Round a bonded metal panel on an outdoor instrument runs a visible gap, which needs a coloured seal against grit and water. The panel is a bowed square 95.1 mm across with 9.5 mm corners and 1.2 mm thick. It lies in a pocket 99.8 mm across, which leaves 2.3 mm all round, and its back is 0.8 mm above the pocket's floor. The land on which the panel is glued begins 4 mm in from the pocket's wall. The seal goes in before the panel, must not lift it off its glue, and must not be able to be picked out later. Sun, rain, -20 to 50 °C; 3,000 a year.

Sun and rain point to EPDM, which can be coloured. I press it as one closed ring, so there is no joint to open at a corner.

The section is an L. The upright part fills the gap and is about 2.7 mm wide, so the panel's edge pushes 0.4 mm into it, roughly 15 %. That squeeze is sideways, and so doesn't lift the panel. A bevel at the top inner edge leads the panel in as it goes down.

The foot lies under the panel and keeps the ring from being picked out. It is 0.6 mm thick, in a space 0.8 mm high, and that leaves room for the moulding: a foot this thin varies by about 0.15 mm, and one that filled the space could press the panel up off its glue by as much. Even at 0.75 mm this one is caught but not pressed. It ends 0.3 mm short of the land, and stays out of the glue. The top is 0.4 mm below the panel's face, where it is less easily scuffed.

CAD program (FreeCAD, mm):

```python
"""Panel seal. Its foot is caught under the panel, and lies 0.2 clear of it. x points out of the pocket, whose floor lies at x = 30.3."""

import math
import FreeCAD as App
import Part
from FreeCAD import Vector

HEAD = (61.5, 23.5, 3)
POCKET_IN = 11.6
POCKET_X = 30.3
BEAD_THICK = 0.8
SEAL_X, SEAL_IN, SEAL_SQUEEZE = 31.9, 15.3, 0.45  # the yellow seal is squeezed 15 % between the panel's edge and the pocket's wall
PANEL_IN = 13.9
LAND_X = POCKET_X + BEAD_THICK
FOOT_X = LAND_X - 0.2  # top of the foot; clear of the panel even if moulded 0.15 too thick


def polar(radius, degrees):
    return Vector(0, radius * math.cos(math.radians(degrees)), radius * math.sin(math.radians(degrees)))


def arc(about, radius, start, end):
    return Part.Arc(*[about + polar(radius, a) for a in (start, (start + end) / 2, end)]).toShape()


def bowed_arcs(shape, inset):
    """A bowed square's corner centre, corner radius, side radius, and half the angle of a side."""
    half, corner, bow = shape
    centre = half - corner - bow
    reach = (centre**2 + bow**2) / (2 * bow)
    return centre, corner - inset, reach + corner - inset, math.degrees(math.asin(centre / reach))


def bowed(shape, x, inset=0.0):
    """A square with bowed sides and round corners, drawn in by inset, at height x."""
    centre, corner, flank, angle = bowed_arcs(shape, inset)
    base = Vector(x, 0, 0)
    flanks = [arc(base + polar(shape[0] - inset - flank, a), flank, a - angle, a + angle) for a in (0, 90, 180, 270)]
    corners = [arc(base + polar(centre * math.sqrt(2), a + 45), corner, a + angle, a + 90 - angle) for a in (0, 90, 180, 270)]
    return Part.Wire([edge for pair in zip(flanks, corners) for edge in pair])


def stack(shape, levels):
    """A solid through the bowed square at each (height, inset)."""
    return Part.makeLoft([bowed(shape, x, inset) for x, inset in levels], True, True)


lip = PANEL_IN + SEAL_SQUEEZE
seal = stack(HEAD, [(POCKET_X, POCKET_IN + 0.05), (SEAL_X, POCKET_IN + 0.1)])
seal = seal.cut(stack(HEAD, [(FOOT_X, lip + 0.05), (SEAL_X - SEAL_SQUEEZE, lip), (SEAL_X, PANEL_IN)]))
seal = seal.cut(stack(HEAD, [(POCKET_X, SEAL_IN), (SEAL_X, SEAL_IN - 0.1)]))

result = seal
Part.show(result)
```
